A technician sets the height of our liquid handler's tool column by hand, then locks it. Design the fixed half of the clamp.

Datum: the face of the carriage it bolts to, y outwards, x along the arm.

- Carriage: M4 threads at x ±23, z ±6.
- Arm wall: its outer face is at y 10, with a slot 402 long and 31 high. The clamp passes through it and must meet its ends after 340 mm of travel.
- Column: 72 mm wide, back face at y 20. Each side has an undercut groove that starts 1.5 mm beyond that face, slopes at 45 degrees to 3 mm deep and ends 7 mm beyond the face.
- Loose jaw on the +x side: drawn in by one M4 screw at y 15.5, z 0, it bears on the clamp's end at x 35.

The column weighs 20 N and the probe can push it up with 67 N. Quantity: 300 yearly.

The slot fixes the neck: 402 less 340 leaves 62 mm of length. I make it 24 mm high, 3.5 mm clear of the slot above and below. Outside the arm it widens to a plate 9 mm thick and 46 mm high, whose back runs 1 mm off the arm's wall.

At the -x end the plate carries a fixed hook. It has the groove's 45 degree slope but goes only 2.7 mm deep, so it bears on the slope and never on the groove's floor. Pulling sideways then also draws the column flat against the plate. The +x end is a plain face with an M4 thread for the jaw.

The four mounting screws sit under the column, so their heads are sunk 7 mm, 3 mm below the seat.

It is milled from 6061: a 45 degree dovetail cutter, run along z, cuts the seat and the hook's slope in one set-up, which keeps the slope parallel to the seat. An end mill that followed the outline could not reach the sharp corner between them. Then it is tumbled and anodised.

The model, in OpenSCAD:

```openscad
// Z clamp. Here y 0 lies 20 mm behind the brief's datum: the carriage's face is at y 20.

$fn = 96;
eps = 0.01;

// M4 screws
PITCH = 0.7;
CORE = 3.3;
CLEAR = 4.5;
COUNTERBORE = 7.5;
THREAD = 4;

Y_CARRIAGE_L = 62;
Y_CARRIAGE_SIDE = 20;
CLAMP_BACK = 31;
CLAMP_FACE = 40;
CLAMP_H = 46;
JAW_T = 6;
DOVETAIL_LAND = 1.5;
DOVETAIL_DEEP = 2.7;
HOOK_H = 6.5;
COLUMN_D = 72;

CLAMP_SCREW_GRIP = 13;
CLAMP_SCREW_PITCH = [46, 12];  // x, z
JAW_SCREW_L = 16;
JAW_SCREW_GRIP = JAW_T + 1;
JAW_SCREW_Y = 35.5;

back = -COLUMN_D / 2;

module profile() {
    polygon([
        [back - JAW_T, CLAMP_BACK],
        [-back - 1, CLAMP_BACK],
        [-back - 1, CLAMP_FACE],
        [back - DOVETAIL_LAND, CLAMP_FACE],
        [back + DOVETAIL_DEEP, CLAMP_FACE + DOVETAIL_LAND + DOVETAIL_DEEP],
        [back + DOVETAIL_DEEP, CLAMP_FACE + HOOK_H],
        [back - JAW_T, CLAMP_FACE + HOOK_H]
    ]);
}

// Clearance hole from the carriage side, counterbored from the clamp face
module clamp_screw_hole() {
    translate([0, Y_CARRIAGE_SIDE, 0]) rotate([-90, 0, 0]) {
        translate([0, 0, -eps])
            cylinder(d = CLEAR, h = CLAMP_SCREW_GRIP + 2 * eps);
        translate([0, 0, CLAMP_SCREW_GRIP])
            cylinder(d = COUNTERBORE, h = CLAMP_FACE - Y_CARRIAGE_SIDE - CLAMP_SCREW_GRIP + eps);
    }
}

// Blind thread with its core hole running on by three pitches
module jaw_screw_thread() {
    depth = JAW_SCREW_L - JAW_SCREW_GRIP + 1.5;
    translate([-back - 1 + eps, JAW_SCREW_Y, 0]) rotate([0, -90, 0]) {
        cylinder(d = THREAD, h = depth + eps);
        cylinder(d = CORE, h = depth + 3 * PITCH + eps);
    }
}

difference() {
    union() {
        linear_extrude(height = CLAMP_H, center = true) profile();
        translate([-Y_CARRIAGE_L / 2, Y_CARRIAGE_SIDE, -12])
            cube([Y_CARRIAGE_L, CLAMP_BACK - Y_CARRIAGE_SIDE + eps, 24]);
    }
    for (x = [-1, 1], z = [-1, 1])
        translate([x * CLAMP_SCREW_PITCH[0] / 2, 0, z * CLAMP_SCREW_PITCH[1] / 2])
            clamp_screw_hole();
    jaw_screw_thread();
}
```
